A robot vacuum's hard plastic bumper runs into furniture all day. This piece takes the touch.

Radii are from the body's vertical axis, heights from the bumper's lower edge.

- Seat: a step round the front half circle, at radius 154 mm, from height 0 to 6 mm and open below.
- The bumper's skin beside the seat is at radius 155 mm, and leans inward higher up.
- A hard ring closes the seat from below, out to radius 154.8 mm.
- The piece is glued to the bumper in this seat.
- It must meet a flat wall before the skin does, at up to 60 N, and leave no mark.
- Its two ends, at the robot's sides, must run out level with the skin so that nothing catches.
- Indoor use, with dust and household cleaners.
- 60,000 a year.

The wall must meet something soft first, so the strip fills the 1 mm deep seat and stands 1.5 mm beyond the skin, at radius 156.5 mm. That makes it 2.5 mm thick and 6 mm high, the full height of the seat.

EPDM is soft enough not to scratch and withstands household cleaners. The strip is pressed in a mould as a half ring, so it lies in the seat without being bent to shape. The seat is open outward, so only the glue keeps the strip in it. EPDM takes glue poorly, so its back is cleaned and primed first.

The outer edges are rounded, 0.8 mm below and 1.2 mm above, so that they slide along furniture. Over the last 7 to 8 mm at each end the outer face slopes inward, until about 1 mm of thickness is left. There it is level with the 155 mm skin.

CAD program (CadQuery, mm):

```python
"""Buffer strip. z = 0 lies 45.5 below the bumper's lower edge; x is forward."""

import cadquery as cq

R = 155
BUMPER_FOOT = 45.5
BUFFER_SEAT_R, BUFFER_R, BUFFER_TOP = 154, 156.5, 51.5


def make_buffer_strip():
    outer_rim = cq.selectors.RadiusNthSelector(-1)
    strip = (
        cq.Workplane("XZ")
        .polyline([(BUFFER_SEAT_R, BUMPER_FOOT), (BUFFER_R, BUMPER_FOOT), (BUFFER_R - 0.1, BUFFER_TOP), (BUFFER_SEAT_R, BUFFER_TOP)])
        .close()
        .revolve(180, (0, 0, 0), (0, 1, 0))
        .rotate((0, 0, 0), (0, 0, 1), -90)
    )
    strip = strip.faces("<Z").edges(outer_rim).fillet(0.8)
    strip = strip.faces(">Z").edges(outer_rim).fillet(1.2)

    # its ends run out level with the bumper's skin
    end = (
        cq.Workplane("XY", origin=(0, 0, 40))
        .polyline([(-1, R - 0.2), (9, BUFFER_R + 0.1), (9, 160), (-1, 160)])
        .close()
        .extrude(15)
    )
    return strip.cut(end).cut(end.mirror("XZ"))


result = make_buffer_strip()
```
